Please design the bracket that joins a canvas ledge to the side of an easel's lid, and clamps it there.

Measure from the lid's side face and from the ledge's back, which is parallel to the lid's outer face and 3.5 mm above it. An M5 bolt comes out through a slot in the lid's side, 16.5 mm below the ledge's back; a thumb nut squeezes the bracket on the lid. When slack, the bracket must slide freely along the lid. The ledge is 20 mm thick, and takes two countersunk 3 mm screws, 13.5 and 31.5 mm in from the lid's side. Nothing may touch the lid's outer face.

Each bracket carries 15 N along the lid. The nut is done up to about 1 N m. The parts live outdoors, in sight. There are two per easel, so 8,000 a year.

An angle of 2 mm DC01 steel is stiff enough, yet gives slightly under the nut. It is blanked, bent and brass-plated; 8,000 a year justify a simple die.

The foot is 40 mm long and lies in the 3.5 mm gap behind the ledge, which leaves 1.5 mm to the lid. Its 3.6 mm holes are countersunk to 6 mm so that the heads stay flush. They stand 14 and 32 mm from the upright's inner face, which puts that face 0.5 mm clear of the lid. That is the sliding play, and the nut closes it.

The upright has a 5.3 mm hole, 16.5 mm down. A nut at 1 N m clamps with about 1,000 N, so at a friction of 0.3 the bracket holds some 300 N against 15 N.

The width is 18 mm, just under the ledge's 20. The inside bend radius is 1.5 mm, with the holes well clear of it, and the free corners are rounded to 4 mm for the hands.

The model, in CadQuery:

```python
"""Ledge bracket."""

import cadquery as cq

PLY = 3
BOLT_HOLE = 5.3
LID_H = 24
LID_TOP = LID_H + PLY
PLATE_T = 2
PLATE_HOLE = 3.6
PLATE_SINK = 6
CORNER_R = 4
LID_SLOT_Z = 14
LEDGE_Z = LID_TOP + 3.5
BRACKET_W, BRACKET_R, BRACKET_L, BRACKET_SCREWS = 18, 1.5, 40, (14, 32)

drop = LEDGE_Z - LID_SLOT_Z
bottom = -drop - BRACKET_W / 2

# the face toward the lid's side at y = 0, the ledge's back at z = 0
bracket = (
    cq.Workplane("YZ")
    .polyline([
        (-PLATE_T, bottom),
        (0, bottom),
        (0, -PLATE_T),
        (BRACKET_L, -PLATE_T),
        (BRACKET_L, 0),
        (-PLATE_T, 0),
    ])
    .close()
    .extrude(BRACKET_W / 2, both=True)
)
bracket = bracket.edges(cq.NearestToPointSelector((0, 0, -PLATE_T))).fillet(BRACKET_R)
bracket = bracket.edges(cq.NearestToPointSelector((0, -PLATE_T, 0))).fillet(BRACKET_R + PLATE_T)
bracket = bracket.edges("(|Y and <Z) or (|Z and >Y)").fillet(CORNER_R)

bracket = (
    bracket.copyWorkplane(cq.Workplane("XZ", origin=(0, -PLATE_T, -drop)))
    .pushPoints([(0, 0)])
    .hole(BOLT_HOLE, PLATE_T)
)
bracket = (
    bracket.copyWorkplane(cq.Workplane("YX", origin=(0, 0, -PLATE_T)))
    .pushPoints([(y, 0) for y in BRACKET_SCREWS])
    .cskHole(PLATE_HOLE, PLATE_SINK, 90, PLATE_T)
)

result = bracket
```
